- Service side of a wash tank, with all connections but the pump's suction, which is on the opposite wall, and the pipe from the next tank, which enters an end wall. 40 a year.
- Datum: middle of the tank's length, underside of its floor; values are (along, up) in mm.
- The tank sheet is 2 mm thick, 1,200 × 405 mm outside, with 4 mm outside radii. The wall closes its open edge.
- 57 × 2 mm pipes, butted outside: drain (−375, 29), overflow (400, 290).
- An open gutter, 70 mm wide and 25 mm deep, is welded to the inner face at the overflow. Its edges, 285 mm up, are the weir that sets the water level.
- 30 mm sockets for floats (−220, 190) and (−220, 275), and for a probe (−220, 80). The devices are up to 21 mm across.
- A 70 mm heater boss at (−110, 80); the heater's thread is 59.6 mm.
- Cleaning frame, 380 × 180 mm outside with an opening of 310 × 110 mm and 15 mm corner radii, centred at (160, 95).
- A filter drawer, 400 mm wide with its underside 385 mm up, slides out over the wall.
- Alkaline water at 65 °C, 285 mm up.

Most of the tank's connections sit on this one wall, so accurate positions matter most. A flat plate of 2 mm stainless 304 gets all its openings in one laser cut, and its thickness matches the tank it is welded to.

Pipes, sockets and boss stand on the outer face. Their holes follow what passes through, not their outsides: 53 mm for the pipes, 22 mm for floats and probe, 61 mm for the heater. Each piece then has a flat seat and a weld all round. The drain's hole begins 0.5 mm above the tank's floor, so little water stays behind; there the pipe's weld runs into the floor's seam.

The cleaning opening repeats the frame's 310 × 110 mm with its 15 mm corners, so no ledge holds sludge. Between heater boss and frame 45 mm remain for the torch.

At the top, a notch 406 mm wide and 20.5 mm deep lets the drawer pass, with 3 mm at each side and 0.5 mm below. The outer corners have the tank's 4 mm radius.

The part in CadQuery (millimetres):

```python
"""Wash service wall."""

import cadquery as cq

DECK_Z = 180
PIPE_BORE = 53
TANK_L = 1200
TANK_Z = 585
TANK_T = 2
FILTER_W = 400
FILTER_H = 60
FILTER_Z = 565
OVERFLOW_Y = 400
OVERFLOW_Z = [470, 540, 540]
FLOAT_Y, LOW_FLOAT_Z, HIGH_FLOAT_Z = -220, 370, [455, 460, 510]  # one height per tank, the wash tank first: its fill valve shuts 10 below the weir
OVERFLOW_AT, FLOATS_AT = [(OVERFLOW_Y, z) for z in OVERFLOW_Z], [[(FLOAT_Y, LOW_FLOAT_Z), (FLOAT_Y, z)] for z in HIGH_FLOAT_Z]
HEATER_Y = -110
HEATER_Z = 260
DRAIN_AT, PROBE_AT, HEATER_AT = (-375, 209), (FLOAT_Y, HEATER_Z), (HEATER_Y, HEATER_Z)
SLUDGE_AT = (160, 275)
SLUDGE_HOLE = (310, 110)
SLUDGE_R = 15
SENSOR_HOLE, HEATER_HOLE = 22, 61


def pad(w, h, length, r, at):
    """A rounded plate standing on the YZ plane."""
    return cq.Workplane("YZ").center(*at).rect(w, h).extrude(length).edges("|X").fillet(r)


def drill(d, depth, at):
    return cq.Workplane("YZ").pushPoints(at).circle(d / 2).extrude(depth)


def on_wall(places):
    return [(y, z - DECK_Z) for y, z in places]


def tank_wall():
    return pad(TANK_L, TANK_Z - DECK_Z, TANK_T, 2 * TANK_T, (0, (TANK_Z - DECK_Z) / 2))


tank = 0
heated = True

result = (
    tank_wall()
    .cut(pad(FILTER_W + 6, 2 * FILTER_H, TANK_T, 2, on_wall([(0, FILTER_Z + FILTER_H - 0.5)])[0]))
    .cut(pad(*SLUDGE_HOLE, TANK_T, SLUDGE_R, on_wall([SLUDGE_AT])[0]))
    .cut(drill(PIPE_BORE, TANK_T, on_wall([DRAIN_AT, OVERFLOW_AT[tank]])))
    .cut(drill(SENSOR_HOLE, TANK_T, on_wall(FLOATS_AT[tank])))
)
if heated:
    result = (
        result
        .cut(drill(SENSOR_HOLE, TANK_T, on_wall([PROBE_AT])))
        .cut(drill(HEATER_HOLE, TANK_T, on_wall([HEATER_AT])))
    )
```
